Needed: the bearing in which a valve's stem slides, in the aluminium cylinder head of a small petrol engine. Each engine has an inlet and an exhaust valve, which makes 100,000 a year.

Heights are measured along the stem from the floor on which the valve spring stands:
- The head has an 8.00 mm hole from the floor down to the port, whose roof is at -10.5 mm.
- The stem is 3.96 mm in diameter.
- The spring's retainer comes down to +10 mm at full lift.
- On the inlet side a rubber seal grips an 8 mm outside diameter over 4 mm of length and stands 2.5 mm above the end.
- The spring is 10.8 mm inside.
- Oil arrives only as mist. The head runs up to 200 K hotter than at assembly, and the guide must stay tight.

With little oil and much heat, I choose sintered steel. It wears well against the stem, and its pores hold some oil. A plain tube presses easily, and grinding inside and out then sets the fits.

The outside is 8.03 mm for a press fit of 0.03 mm. Aluminium outgrows steel by about 10 µm per metre and kelvin, so the fit would last to 0.03 / (8 × 0.00001) = 375 K. Pressing the guide in closes its 4.00 mm bore by about 0.01 mm, which leaves the stem about 0.03 mm.

The guide is 18 mm long, 4.5 times the stem's diameter, which keeps the valve from tilting. It stands 6 mm above the spring's floor. That gives the seal its 4 mm of grip, and the seal's top at 8.5 mm still clears the retainer by 1.5 mm. The lower end reaches 1.5 mm into the port and has a short cone, which centres it in the hole for pressing. If the cone stopped at 7.63 mm, a square shoulder of 0.2 mm would follow, shave the aluminium and spoil the fit. So the cone is carried on, less steeply, to the full 8.03 mm over a further 0.6 mm of length, ground after sintering. It is then 1 mm long in all, which still lies within the 1.5 mm in the port.

CAD program (OpenSCAD, mm):

```openscad
// Valve guide, upright along Z. The floor on which the valve spring stands is at Z = 34.

$fn = 96;

GUIDE_FIT = 0.03;
STEM = 4;
GUIDE = [8, 22, 40];

stock = 0;

r = (GUIDE[0] + GUIDE_FIT) / 2 + stock;
z0 = GUIDE[1];
z1 = GUIDE[2];

rotate_extrude()
    polygon([
        [STEM / 2 - stock, z0],
        [r - 0.7, z0],
        [r - 0.2, z0 + 0.4],
        [r, z0 + 1],  // the cone runs out to the full diameter, ground after sintering
        [r, z1],
        [STEM / 2 - stock, z1],
    ]);
```
